- Hand crank arm for a cable reel.
- Datum: the drum axis, on the arm's inner face.
- Shaft: a 14 mm square, 7.5 mm long, standing on a 20 mm round shoulder at the datum. An M8 bolt with a 24 mm washer holds the arm from outside.
- Grip: turns on a shoulder screw with an M8 thread, parallel to the axis at 100 mm radius. A thin nut locks it on the arm's outer face, leaving 9 mm of thread for the arm.
- Hand load: 60 N, centred 35 mm outside the arm's outer face.
- Room: bearing parts end 13 mm inside the datum; the ground is 166 mm below the axis.
- Wet hands, weather, knocks in a van.
- 12 a year.

A flat arm is enough, since the grip's own pin gives the offset. I cut it by laser from 8 mm 5052, square hole included.

The thickness does two jobs. It is 0.5 mm more than the square's length, so the bolt clamps the arm on the shoulder. It also gives the grip's pin 8 mm of M8 thread.

The arm tapers from a 16 mm radius at the shaft to 12 mm at the grip. Across the square hole, 60 N at 100 mm gives about 5 MPa. The hand also pushes 39 mm outside the arm's mid-plane, which twists the arm: about 6 MPa of shear where it is 24 mm wide. 5052-H32 yields at about 190 MPa, so the outline is set by room round the holes, not by strength.

The square hole is 14.5 mm. Powder coat takes about 0.16 mm of that, and the rest lets the arm slide on. The clamping bolt takes up the play. The grip's thread is tapped after cutting.

CAD program (CadQuery, mm):

```python
"""Crank."""

import math
import cadquery as cq

CRANK_T = 8
CRANK_R = 100
CRANK_BOSS_R = 16
CRANK_END_R = 12
SQUARE = 14
SQUARE_HOLE = SQUARE + 0.5  # with room for the crank's coat
GRIP_PIN_THREAD = (8, 13)


def polar(r, angle):
    return r * math.cos(math.radians(angle)), r * math.sin(math.radians(angle))


lean = math.degrees(math.acos((CRANK_BOSS_R - CRANK_END_R) / CRANK_R))
(x0, y0), (x1, y1) = polar(CRANK_BOSS_R, lean), polar(CRANK_END_R, lean)

result = (
    cq.Workplane("XY")
    .moveTo(x0, -y0)
    .lineTo(CRANK_R + x1, -y1)
    .threePointArc((CRANK_R + CRANK_END_R, 0), (CRANK_R + x1, y1))
    .lineTo(x0, y0)
    .threePointArc((-CRANK_BOSS_R, 0), (x0, -y0))
    .close()
    .moveTo(0, 0)
    .rect(SQUARE_HOLE, SQUARE_HOLE)
    .moveTo(CRANK_R, 0)
    .circle(GRIP_PIN_THREAD[0] / 2)
    .extrude(CRANK_T)
)
```
